Between a servo motor and the hollow reducer of a robot's column there is one spur gear stage. We need its large gear. The datum is the flange face on the reducer's input gear; heights are upward from it.

- Flange: 110 mm across, with six M6 threads on a 96 mm circle. A spigot of 75.96 mm stands 18 mm up from it.
- Mating pinion: module 2, 19 teeth, 20° pressure angle, axis 100 mm away, teeth from -1 to +19 mm.
- Room: a bore of 176 mm whose ceiling is 18 mm up.
- Pinion torque: 6.4 N m rated, 19 N m for a second.
- Speed: about 670 rpm, reversing all day, in grease.
- Play at the teeth adds to the robot's error, so keep it small.
- 1,000 a year.

The centre distance fixes the tooth count: 2 x 100 / 2 - 19 = 81. The gear is 166 mm across its tips and clears the 176 mm room by 5 mm all round.

At 19 N m the pinion pushes with 19 / 0.019 = 1,000 N. On a 16 mm face the tooth root sees about 1,000 / (16 x 2 x 0.43) = 73 MPa. Strength is easy, so wear decides: 16MnCr5, turned, hobbed and case-hardened. Hardening can warp the wheel by several hundredths of a millimetre, as much as its 0.04 mm of play on the spigot, so bore, lower face and teeth are ground to size afterwards. The face lies wholly within the pinion's 20 mm, so the wheel's teeth bear over their whole width. Each tooth is thinned by only 0.08 mm for play.

A 76 mm bore centres the gear on the spigot. The web is 8 mm thick, and a recess 130 mm wide and 8 mm deep above it takes the six M6 heads. They end 2 mm below the rim, which itself clears the ceiling by 2 mm.

CAD program (CadQuery, mm):

```python
"""J1 wheel."""

import math
import cadquery as cq


def polar(r, angle):
    return r * math.cos(math.radians(angle)), r * math.sin(math.radians(angle))


LEAD = 0.5
CENTRE_GEAR_D = 76  # the wheel's bore, for the spigot of the reducer's input gear
MODULE = 2
WHEEL_TEETH = 81
BACKLASH = 0.08

WHEEL_FACE = 16
WEB = 8
RECESS_D = 130
BOLT_PCD, BOLT_COUNT, BOLT_CLEARANCE = 96, 6, 6.6  # M6


def tooth_angle(module, teeth, r, backlash):
    """Half the angle of an involute tooth at radius r; pressure angle 20 degrees."""
    pitch, pressure = module * teeth / 2, math.radians(20)
    roll = math.acos(min(pitch * math.cos(pressure) / r, 1))
    return math.degrees((math.pi * module / 2 - backlash) / (2 * pitch) + math.tan(pressure) - pressure - math.tan(roll) + roll)


def toothed(teeth, height):
    """A toothed prism; its tips stand just proud of the wheel's rim."""
    pitch = MODULE * teeth / 2
    radii = [pitch + MODULE * k for k in (-1.25, -0.8, -0.4, 0, 0.5, 1.1)]
    flanks = [[polar(r, 360 * k / teeth + side * tooth_angle(MODULE, teeth, r, BACKLASH)) for r in radii[::-side]] for k in range(teeth) for side in (-1, 1)]
    profile = cq.Workplane("XY").moveTo(*flanks[0][0]).spline(flanks[0][1:], includeCurrent=True)
    for flank in flanks[1:]:
        profile = profile.lineTo(*flank[0]).spline(flank[1:], includeCurrent=True)
    return profile.close().extrude(height)


rim = MODULE * (WHEEL_TEETH + 2) / 2
bore = CENTRE_GEAR_D / 2
recess = RECESS_D / 2

# turned blank, with every sharp edge chamfered
wheel = (
    cq.Workplane("XZ")
    .polyline([
        (bore + LEAD, 0),
        (rim - LEAD, 0),
        (rim, LEAD),
        (rim, WHEEL_FACE - LEAD),
        (rim - LEAD, WHEEL_FACE),
        (recess + LEAD, WHEEL_FACE),
        (recess, WHEEL_FACE - LEAD),
        (recess, WEB),
        (bore + LEAD, WEB),
        (bore, WEB - LEAD),
        (bore, LEAD),
    ])
    .close()
    .revolve(360, (0, 0, 0), (0, 1, 0))
)

wheel = wheel.intersect(toothed(WHEEL_TEETH, WHEEL_FACE))

# clearance holes
wheel = wheel.cut(
    cq.Workplane("XY")
    .polarArray(BOLT_PCD / 2, 0, 360, BOLT_COUNT)
    .circle(BOLT_CLEARANCE / 2)
    .extrude(WEB)
)

result = wheel
```
